- Closes a servo's gear room and mounts the servo on a plate; 50,000 a year.
- Datum: centre of the mounting face, z up, mm. Below it: body 40.5×20.2. Plate screws: 49×10 pattern, through Ø4.5 rubber grommets.
- Shaft on x 10.25: bearing Ø10×2.5 from z 8.7, 170 N; Ø6 above it. Horn pulls 75 N sideways at z 14.
- Gear on the shaft: Ø17.4, z 2.5–5.7. Its Ø2 pin, 6.2 off axis, reaches z 8.4 and must stop at ±95° from +x, with 242 N.
- Bushes Ø4.04×1.7 on x −0.75 and −9.75, from z 8.4.
- Gears below the bushes: the third, on x −0.75, is Ø14.8 at z 6.4–8.2; the second, on x −9.75, is Ø14.8 at z 0.6–2.1, then Ø10.4 up to 5.8. Their pinions reach z 8.3.
- Deck below: obround upstands 17.74 wide, 2.2 high; notches 2.54 wide at x 4.75, 1.6 deep.
- Four Ø2 thread-forming screws at ±18, ±7.8 enter 5.5 from below.
- Label 10.5×16.5×0.15, glued into a recess on top.

Bearing, bushes, stops and mounting ears belong in one piece so that they keep their places. PA6-GF30 is stiff enough and takes thread-forming screws, and all the inner features open downward for one core.

The ears are 2.5 mm thick. A sideways pull of 75 N, 14 mm up, puts about 74 N on one hole of the nearer ear. Over a 4.25 mm lever and half the ear's width that is 30 MPa. A rib and a blend stiffen each root, and the holes open to the tip so that the grommets slide in.

The roof follows the gears in steps, with 1.2 mm walls over most of the room. The bearing is pressed in with 0.06 mm of interference.

Each stop is a post rooted in roof and wall, with a hollow of 1.05 mm radius for the pin. That spreads 242 N over about 2 × 2.25 mm, or 54 MPa; a flat post would meet the pin along a line. Two keys run down into the deck's notches.

The part in build123d (millimetres):

```python
"""Top cover. Its origin is the centre of the mounting face, z up.

Sizes named Z_ are levels above the servo's bottom face, which lies 26.6 (Z_COVER) below that origin."""

from collections import namedtuple
from math import cos, radians, sin, tan
from build123d import *

LENGTH, WIDTH, CORNER_R = 40.5, 20.2, 0.4
WALL = 1.2
SIDE_DRAFT, DRAFT = 0.5, 1
Z_COVER = 26.6
SCREW_X, SCREW_Y = 18, 7.8
SCREW_PILOT = 1.7
CORNERS = [(sx * SCREW_X, sy * SCREW_Y) for sx in (1, -1) for sy in (1, -1)]
SKIRT = 1.7
LIP_PLAY = 0.1
LEAD_IN = 0.3
Mesh = namedtuple("Mesh", "module pinion wheel shift")
MIDDLE_MESH, OUTPUT_MESH = Mesh(0.3, 12, 48, 0.3), Mesh(0.4, 13, 42, 0.3)
OUTPUT_X = LENGTH / 2 - 10
CENTRE_X = OUTPUT_X - OUTPUT_MESH.module * (OUTPUT_MESH.pinion + OUTPUT_MESH.wheel) / 2
MOTOR_X = CENTRE_X - MIDDLE_MESH.module * (MIDDLE_MESH.pinion + MIDDLE_MESH.wheel) / 2
STOP_ANGLE = 95
END_PLAY = 0.1
BUSH_SEAT = 4
BUSH_H = 1.7
MIDDLE_PINION_H = 3.8
THIRD_PINION_H = 5.7
Z_FLOOR = 25
GEAR_ROOM_R = 8.9
KEY_X = (OUTPUT_X + CENTRE_X) / 2
KEY_W = 2.5
KEY_T = 0.8
KEY_H = 1.5
BUSH_BOSS_D, BUSH_PROUD = 6.4, 0.2
EAR_SPAN, EAR_T, EAR_R = 56, 2.5, 2
MOUNT_X, MOUNT_Y, MOUNT_D, MOUNT_SLOT = 49, 10, 4.5, 2.7  # standard servo mount, 49 x 10
RIB_T, RIB_L, RIB_H = 1, 6, 1.5
BLEND, FOOT_BLEND, WAIST_R = 0.25, 0.4, 4
Z_SHOULDER, Z_BULGE, Z_HOOD, Z_PAD, Z_BOSS, Z_CROWN = 35.3, 37, 37.3, 37.7, 38.5, 38.8
HOOD_W, HOOD_X, HOOD_R, BULGE_R = 18.4, -15, 9.9, 7.6
PAD_X, PIN_PAD_R, BOSS_D, CROWN_D, SHAFT_HOLE = -1.4, 2.1, 13.2, 11.4, 6.3
LABEL_L = 10.5
LABEL_W = 16.5
LABEL_GAP = 0.2
LABEL_X = (HOOD_X + PAD_X) / 2
PILOT_DEPTH = 6.5
STOP_POST_L, STOP_POST_W, STOP_POST_Y, Z_STOP_POST, CRADLE_DEPTH, CRADLE_R = 3.8, 3.7, 7.15, 32.6, 0.7, 1.05
BEARING_D = 10
BEARING_H = 2.5
COVER_PRESS = 0.06
OUTER_RING_BORE = 8.9
Z_UPPER_BEARING = 35.3
STOP_R = 6.2
STOP_D = 2
Z_DECK_BUSH = Z_FLOOR + BUSH_PROUD - BUSH_H
Z_FIRST = Z_DECK_BUSH + BUSH_H + END_PLAY
Z_THIRD = Z_FIRST + MIDDLE_PINION_H + END_PLAY
Z_GEARS_TOP = Z_THIRD + THIRD_PINION_H
Z_COVER_BUSH = Z_GEARS_TOP + END_PLAY
UP = (Align.CENTER, Align.CENTER, Align.MIN)
DOWN = (Align.CENTER, Align.CENTER, Align.MAX)
FROM_LEFT = (Align.MIN, Align.CENTER)


def lean(height, angle):
    return height * tan(radians(angle))


def seat(diameter, depth, lead_in=LEAD_IN):
    """A flat-bottomed bore, down from z = 0, with a chamfered mouth."""
    with BuildPart() as bore:
        Cylinder(diameter / 2, depth, align=DOWN)
        Cone(diameter / 2, diameter / 2 + lead_in, lead_in, align=DOWN)
    return bore.part


def blended_boss(diameter, height):
    """A round boss with a broken top edge and a blend at its foot."""
    foot_r = diameter / 2 + 2 * FOOT_BLEND
    with BuildPart() as boss:
        with BuildSketch(Plane.XZ) as profile:
            Polygon((0, -BLEND), (foot_r, -BLEND), (foot_r, 0), (diameter / 2, 0), (diameter / 2 - lean(height, DRAFT), height), (0, height), align=None)
            fillet(profile.vertices().group_by(Axis.Y)[1].sort_by(Axis.X)[0], FOOT_BLEND)
            fillet(profile.vertices().group_by(Axis.Y)[-1].sort_by(Axis.X)[-1], BLEND)
        revolve(axis=Axis.Z)
    return boss.part


def ear_blends():
    """The blend where each ear meets the end wall."""
    wall_x = LENGTH / 2 - lean(EAR_T + FOOT_BLEND, SIDE_DRAFT)
    with BuildPart() as blends:
        with BuildSketch(Plane.XZ):
            with Locations((wall_x, EAR_T)):
                Rectangle(2 * FOOT_BLEND, 2 * FOOT_BLEND)
            with Locations((wall_x + FOOT_BLEND, EAR_T + FOOT_BLEND)):
                Circle(FOOT_BLEND, mode=Mode.SUBTRACT)
        extrude(amount=WIDTH / 2 - CORNER_R - LIP_PLAY, both=True)
        mirror(about=Plane.YZ)
    return blends.part


def ear_ribs():
    """One round-backed rib on each ear, which runs out toward the tip."""
    foot, top = LENGTH / 2 + RIB_L, LENGTH / 2 - SKIRT / 2
    crest = EAR_T + RIB_H * (foot - top) / RIB_L
    with BuildPart() as ribs:
        with BuildSketch(Plane.XZ):
            Polygon((top, 0), (foot, 0), (foot, EAR_T), (top, crest), align=None)
        extrude(amount=RIB_T / 2, both=True)
        fillet(ribs.faces().sort_by(Axis.Z)[-1].edges().group_by(SortBy.LENGTH)[-1], 0.4 * RIB_T)
        mirror(about=Plane.YZ)
    return ribs.part


def at(z):
    return Plane.XY.offset(z - Z_COVER)

room_x, room_l = (OUTPUT_X + MOTOR_X) / 2, OUTPUT_X - MOTOR_X
z_ceiling, z_roof = Z_SHOULDER - WALL, Z_HOOD - WALL
with BuildPart() as cover:
    # Body and ears
    with BuildSketch():
        RectangleRounded(EAR_SPAN, WIDTH, EAR_R)
    extrude(amount=EAR_T, taper=SIDE_DRAFT)
    with BuildSketch(Plane.XY.offset(EAR_T)):
        RectangleRounded(LENGTH - 2 * lean(EAR_T, SIDE_DRAFT), WIDTH - 2 * lean(EAR_T, SIDE_DRAFT), CORNER_R)
    extrude(amount=Z_SHOULDER - Z_COVER - EAR_T, taper=SIDE_DRAFT)
    fillet(cover.edges().group_by(Axis.Z)[-1], BLEND)
    with BuildSketch(Plane.XY.offset(EAR_T)):
        with GridLocations(MOUNT_X, MOUNT_Y, 2, 2):
            Circle(MOUNT_D / 2)
        with GridLocations(EAR_SPAN, MOUNT_Y, 2, 2):
            Rectangle(EAR_SPAN - MOUNT_X, MOUNT_SLOT)
    extrude(amount=-EAR_T, mode=Mode.SUBTRACT)
    add(ear_blends())
    add(ear_ribs())
    # Gear hood, the bulge over the second gear, label pad and stepped shaft boss
    with BuildSketch(at(Z_SHOULDER - 2 * BLEND)) as hood:
        with Locations((HOOD_X, 0)):
            Rectangle(OUTPUT_X - HOOD_X, HOOD_W, align=FROM_LEFT)
        with Locations((OUTPUT_X, 0)):
            Circle(HOOD_R)
        fillet(hood.vertices().group_by(Axis.X)[1], WAIST_R)
        fillet(hood.vertices().group_by(Axis.X)[0], CORNER_R)
    extrude(amount=Z_HOOD - Z_SHOULDER + 2 * BLEND)
    fillet(cover.edges().group_by(Axis.Z)[-1], BLEND)
    with BuildSketch(at(Z_SHOULDER)) as pad:
        with Locations((HOOD_X, 0)):
            Rectangle(PAD_X - HOOD_X, HOOD_W, align=FROM_LEFT)
        with Locations((CENTRE_X, 0)):
            Circle(PIN_PAD_R)
        fillet(pad.vertices().group_by(Axis.X)[0], CORNER_R)
    extrude(amount=Z_PAD - Z_SHOULDER)
    fillet(cover.edges().group_by(Axis.Z)[-1], BLEND)
    with Locations((MOTOR_X, 0, Z_SHOULDER - Z_COVER)):
        add(blended_boss(2 * BULGE_R, Z_BULGE - Z_SHOULDER))
    with BuildSketch(at(Z_PAD)):
        with Locations((LABEL_X, 0)):
            RectangleRounded(LABEL_L + 2 * LABEL_GAP, LABEL_W + 2 * LABEL_GAP, CORNER_R)
    extrude(amount=-LABEL_GAP, mode=Mode.SUBTRACT)
    with Locations((OUTPUT_X, 0, Z_HOOD - Z_COVER)):
        add(blended_boss(BOSS_D, Z_BOSS - Z_HOOD))
    with Locations((OUTPUT_X, 0, Z_BOSS - Z_COVER)):
        Cylinder(CROWN_D / 2, Z_CROWN - Z_BOSS, align=UP)
    # Gear room
    with BuildSketch():
        with Locations((room_x, 0)):
            SlotCenterToCenter(room_l, 2 * GEAR_ROOM_R)
    extrude(amount=z_ceiling - Z_COVER, taper=SIDE_DRAFT, mode=Mode.SUBTRACT)
    with BuildSketch(at(z_ceiling)):
        with Locations((HOOD_X + WALL, 0)):
            Rectangle(OUTPUT_X - HOOD_X - WALL, HOOD_W - 2 * WALL, align=FROM_LEFT)
        with Locations((OUTPUT_X, 0)):
            Circle(HOOD_R - WALL)
        with Locations((room_x, 0)):
            SlotCenterToCenter(room_l, 2 * (HOOD_R - WALL), mode=Mode.INTERSECT)
    extrude(amount=z_roof - z_ceiling, mode=Mode.SUBTRACT)
    # Seats for the bearing and the two bushes
    with BuildSketch(at(z_roof)):
        with Locations((OUTPUT_X, 0)):
            Circle(BEARING_D / 2 + WALL)
    extrude(amount=Z_UPPER_BEARING - z_roof, taper=DRAFT)
    with BuildSketch(at(z_roof)):
        with Locations((CENTRE_X, 0), (MOTOR_X, 0)):
            Circle(BUSH_BOSS_D / 2)
    extrude(amount=Z_COVER_BUSH + BUSH_PROUD - z_roof, taper=DRAFT)
    with Locations(Location((OUTPUT_X, 0, Z_UPPER_BEARING - Z_COVER), (180, 0, 0))):
        add(seat(BEARING_D - COVER_PRESS, BEARING_H), mode=Mode.SUBTRACT)
    with Locations((OUTPUT_X, 0, Z_UPPER_BEARING + BEARING_H - Z_COVER)):
        Cylinder(OUTER_RING_BORE / 2, 2 * END_PLAY, align=UP, mode=Mode.SUBTRACT)
        Cylinder(SHAFT_HOLE / 2, Z_CROWN - Z_UPPER_BEARING - BEARING_H, align=UP, mode=Mode.SUBTRACT)
    with Locations(*[Location((x, 0, Z_COVER_BUSH + BUSH_PROUD - Z_COVER), (180, 0, 0)) for x in (CENTRE_X, MOTOR_X)]):
        add(seat(BUSH_SEAT, BUSH_H - BUSH_PROUD), mode=Mode.SUBTRACT)
    # Two posts, rooted in roof and wall, take the output gear's pin in a cradle over all its height
    pin_x, pin_y = OUTPUT_X + STOP_R * cos(radians(STOP_ANGLE)), STOP_R * sin(radians(STOP_ANGLE))
    cradle_x = pin_x - STOP_D / 2
    with BuildSketch(at(z_roof)):
        with Locations(*[(cradle_x + CRADLE_DEPTH - STOP_POST_L, side * STOP_POST_Y) for side in (1, -1)]):
            Rectangle(STOP_POST_L, STOP_POST_W, align=FROM_LEFT)
        with Locations(*[(cradle_x + CRADLE_R, side * pin_y) for side in (1, -1)]):
            Circle(CRADLE_R, mode=Mode.SUBTRACT)
    extrude(amount=Z_STOP_POST - z_roof)
    # Two keys run down the side walls and on into the deck's notches
    with BuildSketch() as keys:
        with Locations(*[(KEY_X, side * (GEAR_ROOM_R - KEY_T / 2)) for side in (1, -1)]):
            Rectangle(KEY_W, KEY_T)
    extrude(amount=z_ceiling - Z_COVER, taper=-SIDE_DRAFT)
    extrude(keys.sketch, amount=-KEY_H)
    chamfer(cover.edges().group_by(Axis.Z)[0].filter_by(Axis.Y), LEAD_IN)
    # Pilot holes for the case screws
    with BuildSketch():
        with Locations(*CORNERS):
            Circle(SCREW_PILOT / 2)
    extrude(amount=PILOT_DEPTH, taper=SIDE_DRAFT, mode=Mode.SUBTRACT)

result = cover.part
```
